Inside a bench pump, a driver board has to stand above the mains supply, on a support that screws to the chassis floor. Taking x from the mid-plane, y forward from the inner face of the chassis's rear wall and z up from the floor, the supply fills x -49 to 9, y 46 to 118 and z up to 33, and a mains inlet reaches 27 mm in from the rear wall at x 0 to 48, up to z 37; the floor has M3 threads at x ±60, y 15.5 and 91.5, between side lips 139 mm apart. The board, 96 mm wide, is held at x ±42, y 24.5 and 71.5 with its underside at z 48, so that its socket meets the rear wall; motor and panel cables arrive from the front and need tying down, and 2,000 sets are built a year.

The support has to bridge two mains units and still let its screws be reached from above. A hat section does both: 1.5 mm galvanised steel, punched on a turret and bent, with a flat top, two legs and feet turned outward.

The top's underside lies 40 mm above the floor, 7 mm over the supply and about 3 mm over the inlet. The legs stand 101 mm apart inside, which leaves 1.5 mm beside the supply. The feet spread to 132 mm, between the lips, and their screws lie outside both board and top.

Four 8 mm standoffs are pressed into 4.2 mm holes and bring the board to its height. Near the front edge, two bridges are lanced up 3 mm from the sheet, so the cable ties need no extra parts.

CAD program (OpenSCAD, mm):

```openscad
// Deck, in the pump's own coordinates: x is as in the brief, but y runs rearward.
// The inner face of the rear wall lies at y = 243.5, and the top of the chassis floor at z = 18.5.

$fn = 96;

eps = 0.01;
SIDES = [-1, 1];
SHEET = 1.5;
BEND_R = 1.5;
FLOOR_Z = 17;
DECK_W = 104;
DECK_FEET = 132;
DECK_TOP = 60;
DECK_Y = [130, 240];
DECK_SCREWS = [for (s = SIDES, y = [152, 228]) [s * 60, y]];
BRIDGE = [22, 5, 3];
DECK_TIES = [[-22, 147], [23, 147]];
DRIVER_Y = 205;
DRIVER_SCREWS = [[-42, -33], [42, -33], [-42, 14], [42, 14]];

leg = (DECK_W - SHEET) / 2;
foot = FLOOR_Z + 1.5 * SHEET;
top = DECK_TOP - SHEET / 2;

function reverse(points) = [for (i = [len(points) - 1 : -1 : 0]) points[i]];

function arc(centre, r, start, end, steps = $fn / 4) =
    [for (i = [0 : steps])
        let (a = start + (end - start) * i / steps)
        centre + r * [cos(a), sin(a)]];

// One face of the sheet, at a distance t from its middle line.
function sheet_face(t) =
    let (
        r = BEND_R + SHEET / 2,
        right = concat(
            arc([leg - r, top - r], r + t, 90, 0),
            arc([leg + r, foot + r], r - t, 180, 270),
            [[DECK_FEET / 2, foot + t]]
        )
    )
    concat([for (p = reverse(right)) [-p[0], p[1]]], right);

module rod(d, start, end, at = [0, 0]) {
    translate([at[0], at[1], start])
        cylinder(d = d, h = end - start);
}

// The bent sheet.
module sheet() {
    translate([0, DECK_Y[1], 0])
        rotate([90, 0, 0])
            linear_extrude(DECK_Y[1] - DECK_Y[0])
                polygon(concat(sheet_face(SHEET / 2), reverse(sheet_face(-SHEET / 2))));
}

// Openings in the sheet under the bridges.
module bridge_slots(ties, z) {
    for (at = ties)
        translate([at[0] - BRIDGE[1] / 2, at[1] - BRIDGE[0] / 2, z - eps])
            cube([BRIDGE[1], BRIDGE[0], SHEET + 2 * eps]);
}

// Bridges for cable ties, lanced up from a sheet whose underside lies at z.
module bridges(ties, z) {
    end = BRIDGE[0] / 2;
    high = BRIDGE[2];
    for (at = ties)
        translate([at[0], at[1], z])
            rotate([90, 0, 90])
                linear_extrude(BRIDGE[1], center = true)
                    polygon([
                        [-end - eps, 0],
                        [-end, 0],
                        [high - end, high],
                        [end - high, high],
                        [end, 0],
                        [end + eps, 0],
                        [end + eps, SHEET],
                        [end, SHEET],
                        [end - high, high + SHEET],
                        [high - end, high + SHEET],
                        [-end, SHEET],
                        [-end - eps, SHEET]
                    ]);
}

module deck() {
    difference() {
        sheet();
        for (at = DECK_SCREWS)
            rod(4, FLOOR_Z, DECK_TOP + eps, at);
        for (at = DRIVER_SCREWS)
            rod(4.2, FLOOR_Z, DECK_TOP + eps, [at[0], DRIVER_Y + at[1]]);
        bridge_slots(DECK_TIES, DECK_TOP - SHEET);
    }
    bridges(DECK_TIES, DECK_TOP - SHEET);
}

deck();
```
